- Insulates the back of a 28 V, 45 A terminal board from the steel wall behind it, and supports the board.
- Datum: board centre; x right, y up.
- The gap from wall to board is 3.5 mm. Soldered pins stand 1.5 mm out of the board's back.
- Board: 122 × 25 mm, upper corners cut away beyond x ±49.5 and above y -2, where a screwdriver passes.
- Standoffs, 4.2 mm across, at (-34, -6.7), (5.5, 1) and (49, -6.7).
- Loads from the front: a driver leaned on the terminal with 100 N (pins at x -27 to -2, y -4.2), and fuses pushed in at x 18 and 41.8 (pins within 2 mm of those lines).
- Other pins: x -45.6, -38.4, 26.3 and 33.5, all at y -0.5.
- Cabinet air to 40 °C; 3,000 a year.

A flat film would insulate, but the board would still bend under the driver between its three screws. So this is a shallow tray in flame-retardant PC-ABS, moulded, that fills the whole 3.5 mm gap.

The floor is 1.2 mm thick. It leaves 2.3 mm of depth for pins that stand 1.5 mm out. The outline follows the board 0.5 mm inside its edge, cut corners included, so the driver's way stays free.

Ribs 1.1 mm thick reach the board where it is pushed: one on each side of each fuse, 3.3 mm from its middle, and a frame of four round the terminal's pins. All run clear of the solder joints.

Three sleeves fit over the standoffs, with bores opening from 4.4 to 4.6 mm. They locate the bed, and the board then clamps it, so it needs no screws of its own.

A web 5 mm wide, centred on y -6.7 and as high as the rib, joins the sleeve at (49, -6.7) to the rib at x 45.1. Without it the two would stand only 0.05 mm apart, and mould steel that thin would break; the slots left between sleeve and rib are 1.2 mm at their narrowest. The tray shrinks onto the steel inside it, so the ribs, the sleeves' outsides and the walls' inner faces have 1° of draft, as the walls' outsides do. All thin toward the board, where the ribs are 1.0 mm thick.

The part in OpenSCAD (millimetres):

```openscad
// Board bed. An insulating tray: its ribs back the main board under the terminal and beside each fuse.

$fn = 96;
eps = 0.01;

SIDES = [-1, 1];
T = 1.5;
EYE_D = 10;
LOW_LUG_X = 55;
LOW_HOLE_Z = 26;
WIRE_GAP = 34;
MAIN = [122, 25];
MAIN_Z = 22.5;
MAIN_SCREWS = [[-34, -6.7], [5.5, 1], [49, -6.7]];
MAIN_NOTCH = [LOW_LUG_X - EYE_D / 2 - 0.5, LOW_HOLE_Z - MAIN_Z - EYE_D / 2 - 0.5];  // the upper corners clear the way to the lower panel screws
STANDOFF_D = 4.2;
STANDOFF_L = 5;
BED_WALL = 1.2;
TERMINAL_AT = [-14.3, -7.2];
CAGE_PINS = [[-2.5, 3], [2.5, 3]];
FUSE_X = [18, 41.8];  // upright, with a finger's room beside each flat
HOLDER = [20, 6, 10];
DRAFT = 1;
FIT = 0.2;
RIB = 1.1;
WEB = 5;  // joins the last sleeve to the fuse rib beside it, as a slot of 0.05 can't be moulded
CORNER_R = 1;

height = STANDOFF_L - T;
lean = height * tan(DRAFT);  // of each upright face, over the full height
ribs = concat(
    [for (x = FUSE_X, s = SIDES) x + s * HOLDER[1] * 0.55],
    [for (s = SIDES) TERMINAL_AT[0] + s * WIRE_GAP / 2]
);

function arc(x, y, r, from, turn) =
    let (steps = $fn / 4)
    [for (i = [0 : steps]) let (a = from + turn * i / steps) [x + r * cos(a), y + r * sin(a)]];

// Points of the board's outline, counterclockwise; shrink moves the walls in about fixed corner centres
function main_outline(inset = 0, shrink = 0) =
    let (
        x = MAIN[0] / 2 - inset - CORNER_R,
        y = MAIN[1] / 2 - inset - CORNER_R,
        nx = MAIN_NOTCH[0] - inset,
        ny = MAIN_NOTCH[1] - inset,
        outer = CORNER_R - shrink,
        inner = CORNER_R + shrink
    )
    concat(
        arc(x, -y, outer, 270, 90),
        arc(x, ny - CORNER_R, outer, 0, 90),
        arc(nx + CORNER_R, ny + CORNER_R, inner, 270, -90),
        arc(nx - CORNER_R, y, outer, 0, 90),
        arc(-nx + CORNER_R, y, outer, 90, 90),
        arc(-nx - CORNER_R, ny + CORNER_R, inner, 0, -90),
        arc(-x, ny - CORNER_R, outer, 90, 90),
        arc(-x, -y, outer, 180, 90)
    );

function rectangle(size) =
    [for (p = [[-1, -1], [1, -1], [1, 1], [-1, 1]]) [p[0] * size[0] / 2, p[1] * size[1] / 2]];

// Joins two outlines of as many points, both counterclockwise
module drafted_block(bottom, top) {
    n = len(bottom);
    polyhedron(
        points = concat(
            [for (p = bottom) [p[0], p[1], 0]],
            [for (p = top) [p[0], p[1], height]]
        ),
        faces = concat(
            [[for (i = [0 : n - 1]) i]],
            [[for (i = [0 : n - 1]) 2 * n - 1 - i]],
            [for (i = [0 : n - 1]) [i, i + n, (i + 1) % n + n]],
            [for (i = [0 : n - 1]) [i, (i + 1) % n + n, (i + 1) % n]]
        )
    );
}

// Length and width are those of its foot
module upright_box(size) {
    drafted_block(rectangle(size), rectangle([size[0] - 2 * lean, size[1] - 2 * lean]));
}

module bed() {
    difference() {
        union() {
            difference() {
                drafted_block(main_outline(0.5), main_outline(0.5, lean));
                translate([0, 0, BED_WALL])
                    drafted_block(main_outline(0.5 + BED_WALL), main_outline(0.5 + BED_WALL, -lean));
            }
            for (x = ribs)
                translate([x, 0, 0])
                    upright_box([RIB, MAIN[1] - 2]);
            for (s = SIDES)
                translate([TERMINAL_AT[0], TERMINAL_AT[1] + CAGE_PINS[0][1] + s * 4.8, 0])
                    upright_box([WIRE_GAP, RIB]);
            translate([(ribs[3] + MAIN_SCREWS[2][0]) / 2, MAIN_SCREWS[2][1], 0])
                upright_box([MAIN_SCREWS[2][0] - ribs[3], WEB]);
            for (p = MAIN_SCREWS)
                translate([p[0], p[1], 0])
                    cylinder(r1 = (STANDOFF_D + FIT) / 2 + RIB, r2 = (STANDOFF_D + FIT) / 2 + RIB - lean, h = height);
        }
        for (p = MAIN_SCREWS)
            translate([p[0], p[1], -eps])
                cylinder(r1 = (STANDOFF_D + FIT) / 2, r2 = STANDOFF_D / 2 + FIT, h = height + 2 * eps);
    }
}

bed();
```
